The last motor of a robot's wrist gets its current through the wrist's hollow pivot. The lead is 5 mm thick. Outside the pivot it is coiled and winds up and down as the wrist bends 140° each way; inside it must not move at all, or the motor's connections will break.

Your piece sits in the pivot and makes the lead turn with it. The pivot's bore is 20 mm, plain steel, 21 mm long. The lead runs parallel to the bore, 6 mm off its centre. The coil pulls only lightly. Some grease may get there, and nothing sharp may touch the lead. No tool reaches into the bore once the wrist is built.

Quantity: 2,000 a year.

A plug of rubber can grip lead and bore at once, without screws and without an edge that cuts. Nitrile stands the grease.

The plug is 20.6 mm across for a 20 mm bore. The 0.6 mm of squeeze holds it by friction, and also closes the eye on the lead. The eye is 5 mm, the lead's own size, and lies 6 mm off centre, so the lead runs on straight. That leaves 1.8 mm of rubber between eye and rim.

It is 8 mm thick. That gives the lead a length to be held by, rather than a thin edge to bend over, and takes less than half of the bore.

Outline and eye are the same all the way through, so the bush is cut from 8 mm sheet by water jet, which costs far less than a mould. A steel-rule die won't do: rubber this thick bulges under the blade and comes out with hollow edges, which would take away squeeze, only 0.3 mm a side, and spoil the 1.8 mm wall. A slit, not drawn, lets it go round the lead.

The model, in CadQuery:

```python
"""Pivot bush. Grips the J6 lead in the hollow pivot, so that it turns with the wrist. The slit that lets it go round the lead isn't drawn."""

import math
import cadquery as cq


def polar(radius, angle):
    return (radius * math.cos(math.radians(angle)), radius * math.sin(math.radians(angle)))


PIVOT_BORE = 20
PIVOT_BUSH = (38, 46)
LEAD = 5
BUSH_EYE = polar(6, 115)

bush = (
    cq.Workplane("XY")
    .circle((PIVOT_BORE + 0.6) / 2)
    .moveTo(*BUSH_EYE)
    .circle(LEAD / 2)
    .extrude(PIVOT_BUSH[1] - PIVOT_BUSH[0])
)

result = bush
```
